Turn a steady 60 rpm into 45° steps of a turret, one step per turn, with at least 0.2 s of rest held both ways. The turret's axis crosses at right angles, 80 mm from the cam's. It carries eight rollers, 22 mm in diameter, 45° apart, reaching from 36.5 to 48.5 mm from its axis; its own rim is 38 mm in radius. The cam sits on a 41.99 mm shaft with a 12 mm key standing 3 mm proud, clamped between faces at -30 and +30 mm from its middle. It must pass an opening of 86 x 112 mm. Peak turret torque is 100 N m, wanted stopping accuracy 30 arc seconds. It runs in gear oil; 600 a year, without buying new machine tools.

A tapered rib winds round a waisted drum. In dwell it runs straight between two rollers and locks both. The step takes 270° on a modified sine, leaving 0.25 s of rest and a peak speed ratio of 0.29.

The rib spans 460°, so it picks up the next roller before it leaves the last. Its ends ease back by up to 0.5 mm to lead rollers in. The crest lies 39 mm from the turret's axis, 1 mm clear of its rim. The root, at 52, clears the rollers' corners by more than 2 mm and leaves room for a 3 mm fillet.

At 100 N m one roller presses with about 2.5 kN, an estimated 900 MPa, so the flanks are nitrided 31CrMoV9. They are milled on five axes from the ground bore and polished, since grinding this form would need a new machine. Accuracy must be tested: 0.01 mm on a flank is 49 arc seconds.

At 104 across and 60 long, it passes the opening.

CAD program (CadQuery, mm):

```python
"""Cam."""

import math
import cadquery as cq

CENTRES = 80
EDGE = 1
KEY_WIDTH, KEY_HUB = 12, 3.3
STOPS, INDEX_ANGLE = 8, 270
STEP = 360 / STOPS
ROLLER_D = 22
CAM_D, CAM_W, CAM_HUB, CAM_L, CAM_BORE, RIB_FILLET = 104, 56, 54, 60, 42, 3
CREST_R, ROOT_R = 39, 52  # of the rib, from the turret's axis
RIB_END, RIB_STEP = 230, 5  # degrees from mid-dwell, each way, and from section to section
EASE, EASE_INNER, EASE_OUTER = 0.5, (150, 210), (210, 250)  # no roller rubs two flanks, and the rib's ends lead in
CAM_HOLE = [(0, CAM_L / 2), (CAM_BORE + 2 * EDGE, CAM_L / 2), (CAM_BORE, CAM_L / 2 - EDGE)]


def mirrored(rows):
    return [(d, -z) for d, z in reversed(rows)]


def modified_sine(t):
    """The share of a step that is done after share t of the index."""
    if t > 0.5:
        return 1 - modified_sine(1 - t)
    if t < 1 / 8:
        return max(math.pi * t - math.sin(4 * math.pi * t) / 4, 0) / (math.pi + 4)
    return (2 + math.pi * t - 9 / 4 * math.sin((1 + 4 * t) * math.pi / 3)) / (math.pi + 4)


def turret_angle(cam_angle):
    """Both angles count from mid-dwell."""
    share = (abs(cam_angle) - (360 - INDEX_ANGLE) / 2) / INDEX_ANGLE
    return math.copysign(STEP * modified_sine(share), cam_angle)


def flank(angle, side, reach):
    """Radius and height, in the cam's section at this angle, where a roller touches at reach from the turret's axis."""
    start, end = EASE_INNER if side * angle > 0 else EASE_OUTER
    roller = ROLLER_D / 2 + EASE * modified_sine((abs(angle) - start) / (end - start))
    turned = angle
    for _ in range(12):  # the contact leads or trails the roller's axis by the pressure angle
        swing = math.radians(turret_angle(turned) - side * STEP / 2)
        rate = turret_angle(turned + 0.5) - turret_angle(turned - 0.5)
        radius = CENTRES - reach * math.cos(swing)
        pressure = math.atan2(reach * rate, radius)
        across, ahead = side * roller * math.cos(pressure), side * roller * math.sin(pressure)
        out = radius + across * math.sin(swing)
        turned = angle + math.degrees(math.atan2(ahead, out))
    return math.hypot(out, ahead), reach * math.sin(swing) + across * math.cos(swing)


def globoid(radius, width):
    """A drum whose waist is an arc about the turret's axis."""
    section = (
        cq.Sketch()
        .push([(CAM_D / 4, 0)])
        .rect(CAM_D / 2, width)
        .reset()
        .push([(CENTRES, 0)])
        .circle(radius, mode="s")
        .reset()
    )
    return cq.Workplane("XZ").placeSketch(section).revolve(360, (0, 0), (0, 1))


def on_root(edge):
    x, y, z = edge.positionAt(0.5).toTuple()
    return math.hypot(CENTRES - math.hypot(x, y), z) > ROOT_R - 0.01


reaches = list(range(CREST_R - 3, ROOT_R + 3, 3))
sections = []
for angle in range(-RIB_END, RIB_END + 1, RIB_STEP):
    lower, upper = [[flank(angle, side, r) for r in reaches] for side in (1, -1)]
    sections.append(
        cq.Workplane("XZ")
        .transformed(rotate=(0, angle, 0))
        .spline(lower, parameters=reaches)
        .lineTo(*upper[-1])
        .spline(upper[::-1], parameters=reaches)
        .close()
        .val()
    )

cam = (
    cq.Workplane(obj=cq.Solid.makeLoft(sections))
    .intersect(globoid(CREST_R, CAM_W))
    .union(globoid(ROOT_R, CAM_W))
)
cam = cam.edges("%BSPLINE").filter(on_root).fillet(RIB_FILLET)
cam = cam.union(cq.Workplane("XY").cylinder(CAM_L, CAM_HUB / 2))

bore = (
    cq.Workplane("XZ")
    .polyline([(d / 2, z) for d, z in CAM_HOLE + mirrored(CAM_HOLE)])
    .close()
    .revolve(360, (0, 0), (0, 1))
)
keyway = cq.Workplane("XY").box(CAM_BORE / 2 + KEY_HUB, KEY_WIDTH, CAM_L, centered=(False, True, True))

result = cam.cut(bore).cut(keyway)
```
